Behind the scene of a glazed street display hang three aluminium backdrop panels, with a train of slow ornamental gears on the middle one. This cross-member holds them about 400 mm above their lower edge; a second support holds their tops.

- It spans two steel posts whose inner faces are 1,146 mm apart. The posts are 40 mm deep, and their front faces lie in the plane of the panels' backs.
- Panels are fixed from the front with M5 screws on one level line, at 40, 327.5 and 407.5 mm to each side of the middle. They go in after painting.
- The panels have service windows whose top edge is 28 mm below the screw line; these must stay clear.
- Load: panels, gears and drive weigh at most 17 kg. Assume this member carries all of it at mid-span.
- The case is damp at times. Three a year.

A 40 × 40 × 2.5 mm box section in S235 matches the depth of the posts, so its front face lies flush with theirs and the panels bear on one plane. It reaches 20 mm below the screw line, which leaves the windows 8 mm clear.

Strength is no issue. With 170 N at mid-span the moment is 170 × 1,146 / 4 = 49 N m, or 12 MPa, and the sag is about 0.3 mm. Size follows from the flush face and the screws.

The bar is sawn to 1,146 mm, welded between the posts and painted with them. Six 7 mm holes in the front wall take small-head M5 rivet nuts, because the inside cannot be reached once the ends are welded. They are sunk 0.5 mm to keep the nuts' heads below the panels.

The part in CadQuery (millimetres):

```python
"""Backdrop rail, about its middle: z runs along it to the viewer's right, y is up, and -x is its front."""

import cadquery as cq

SIDES = (-1, 1)  # the viewer's left and right
RIVET_NUTS = {5: (7, 12), 8: (11, 17)}  # by thread: hole, length
CASE_W = 1200
SHEET = 2
POST_W = 25
POST_WALL = 2.5
RAIL = 40
POST_X = CASE_W / 2 - SHEET - POST_W / 2
GRID = 105
PANEL_X = (-3.5 * GRID, 0, 3.5 * GRID)
PANEL_SCREW = 40


def rivet_nut_holes(body, plane, points, thread, wall):
    """Sunk for a rivet nut's small head."""
    d = RIVET_NUTS[thread][0]
    return body.copyWorkplane(cq.Workplane(plane)).pushPoints(points).cskHole(d, d + 1, 90, depth=wall)


def box_section(w, h, wall, length, r=4):
    outer = cq.Workplane("XY").box(w, h, length).edges("|Z").fillet(r)
    inner = cq.Workplane("XY").box(w - 2 * wall, h - 2 * wall, length).edges("|Z").fillet(r - wall)
    return outer.cut(inner)


PANEL_SCREW_X = [x + s * PANEL_SCREW for x in PANEL_X for s in SIDES]

rail = box_section(RAIL, RAIL, POST_WALL, 2 * (POST_X - POST_W / 2))
front = cq.Plane(origin=(-RAIL / 2, 0, 0), xDir=(0, 0, 1), normal=(-1, 0, 0))
rail = rivet_nut_holes(rail, front, [(x, 0) for x in PANEL_SCREW_X], 5, POST_WALL)

result = rail
```
